A soldering head clamps to a cabinet wall through an upright slot, 8 x 248 mm. Behind the wall runs a nut bar, 16 wide and 8 thick, whose tongue stands 1.3 mm into the slot. With the screws out, the bar must not drop back out of the slot, and neither fingers nor solder wire may get through to the mains parts. Design the guard that sees to both.

Datum: the inner faces of slotted wall and front panel, which meet at a right angle. The slot's middle is 34 mm behind the front panel. The bar carries felt pads 1 mm thick on its back. The front panel offers two 4 mm holes, 19.7 mm from the wall, 85 and 165 mm above the slot's lower end. A power supply stands 18.5 mm from the wall and ends 8 mm short of the front panel. Dry, indoors, hand loads only. 400 a year.

The bar may move back by less than its 1.3 mm tongue. I put the guard's back 8.7 mm from the wall, which leaves 0.7 mm behind the 8 mm bar, so 0.6 mm of tongue stays in the slot. The 1 mm felts are squeezed by 0.3 and drag a little.

A channel of 1.5 mm steel does this, laser-cut and bent twice, with a plate welded across each end before it is powder coated. The rear leg stops 0.3 mm short of the wall, so it closes the gap without holding the guard off. The front leg turns the other way and lies flat on the front panel, 18 mm deep, with two 4.2 mm holes for pressed-in M3 nuts. Screws then come from outside, where there is room for a key. They have 0.5 mm of play in the panel's 4 mm holes, which could leave only 0.1 mm of tongue in the slot, and none at the slot's ends if the guard sits askew, as the screws are only 80 mm apart. So the guard is pressed against two 0.3 mm shims between rear leg and wall, one at each end, while they are tightened. The front panel itself closes the third side.

The channel is 268 mm long, 10 mm past the slot at each end; with its end plates the guard is 271 mm long. Its back clears the supply by about 8 mm.

The channel alone would not keep solder out: its top and bottom would be open, 8.7 x 49 mm, and wire that enters the slot could run out there to the mains parts. So a plate of the same 1.5 mm steel, 50.2 x 9.9 mm, closes each end, welded to back and rear leg. It stops 0.3 mm short of wall and front panel, with its corner between them rounded by 2 mm to clear the cabinet's bend.

The part in build123d (millimetres):

```python
"""Slot guard. Channel behind the height slot, screwed to the front; it keeps the nut bar's tongue in the slot, and fingers and solder out of the cabinet. A plate is welded across each end.
x runs to the front, y into the cabinet and z up. The slotted wall's inner face lies at y = 1.5, the front panel's at x = 198.5, and the slot's lower end at z = 60."""

from build123d import *

FORE = (1, 0, 0)
AFT = (-1, 0, 0)
FAR = (0, 1, 0)
NEAR = (0, -1, 0)
UP = (0, 0, 1)
CUT = Mode.SUBTRACT
BASE = (Align.CENTER, Align.CENTER, Align.MIN)
CLINCH_HOLE = {3: 4.2, 4: 5.4, 5: 6.4}
SHEET, BEND = 1.5, 1.5
CORNER = SHEET + BEND
CAB_L = 200
LIP, SEAM = 18, 0.3
SLOT_Z = (60, 308)
GUARD_Y, GUARD_X = 10.2, 148  # the guard behind the height slot
GUARD_SCREWS = [(GUARD_Y + 11, z) for z in (145, 225)]


def at(point, axis=UP, x=None):
    """The place whose z runs along axis."""
    return Location(Plane(point, x_dir=x, z_dir=axis))


def block(xs, ys, zs, mode=Mode.ADD):
    with Locations(tuple(sum(span) / 2 for span in (xs, ys, zs))):
        Box(*(abs(b - a) for a, b in (xs, ys, zs)), mode=mode)


def rod(point, way, d, length, mode=Mode.ADD):
    with Locations(at(point, way)):
        Cylinder(d / 2, length, align=BASE, mode=mode)


def flange(start, end, out, up, height, t=SHEET, r=BEND, edge=0):
    """A right-angle fold on the edge start-end of a sheet's outer face; height counts from that face.
    Its cut edges are broken by edge, and it reaches as far into the panels that it joins."""
    plane, run = Plane(start, x_dir=out, z_dir=Vector(out).cross(Vector(up))), Vector(end) - Vector(start)
    leg = height - r - t
    with BuildPart() as fold:
        with BuildSketch(plane):
            with Locations((0, r + t)):
                Circle(r + t)
                Circle(r, mode=CUT)
            Rectangle(r + t, r + t, align=Align.MIN, mode=Mode.INTERSECT)
            if leg or edge:
                patch((r, r + t), (r + t, r + t + (leg or edge)))
            if edge:
                patch((-edge, 0), (0, t))
        extrude(amount=run.length, dir=run.normalized())
        if edge:
            along, rising = [fold.faces().sort_by(Axis(start, way)) for way in (run, up)]
            cut = [along[0], along[-1]] + ([rising[-1]] if leg else [])
            chamfer([rim for face in cut for rim in face.edges() if abs(rim.length - t) > 0.001], edge)
    add(fold.part)


def patch(xs, ys, mode=Mode.ADD):
    """A rectangle of a sketch, between its limits."""
    with Locations((sum(xs) / 2, sum(ys) / 2)):
        Rectangle(abs(xs[1] - xs[0]), abs(ys[1] - ys[0]), mode=mode)


edge, zs = CAB_L - SHEET - CORNER, (SLOT_Z[0] - 10, SLOT_Z[1] + 10)
with BuildPart() as guard:
    block((GUARD_X + CORNER, edge), (GUARD_Y, GUARD_Y + SHEET), zs)
    flange(*[(GUARD_X + CORNER, GUARD_Y + SHEET, z) for z in zs], AFT, NEAR, GUARD_Y - SEAM)
    flange(*[(edge, GUARD_Y, z) for z in zs], FORE, FAR, LIP)
    for y, z in GUARD_SCREWS:
        rod((CAB_L - SHEET, y, z), AFT, CLINCH_HOLE[3], SHEET, CUT)
    for z in (zs[0] - SHEET, zs[1]):  # end plates, rounded where the cabinet's bend runs
        with BuildSketch(Plane.XY.offset(z)) as end:
            patch((GUARD_X, CAB_L - SHEET - SEAM), (SHEET + SEAM, GUARD_Y + SHEET))
            fillet(end.vertices().sort_by_distance((CAB_L, 0, 0))[0], 2)
        extrude(amount=SHEET)

result = guard.part
```
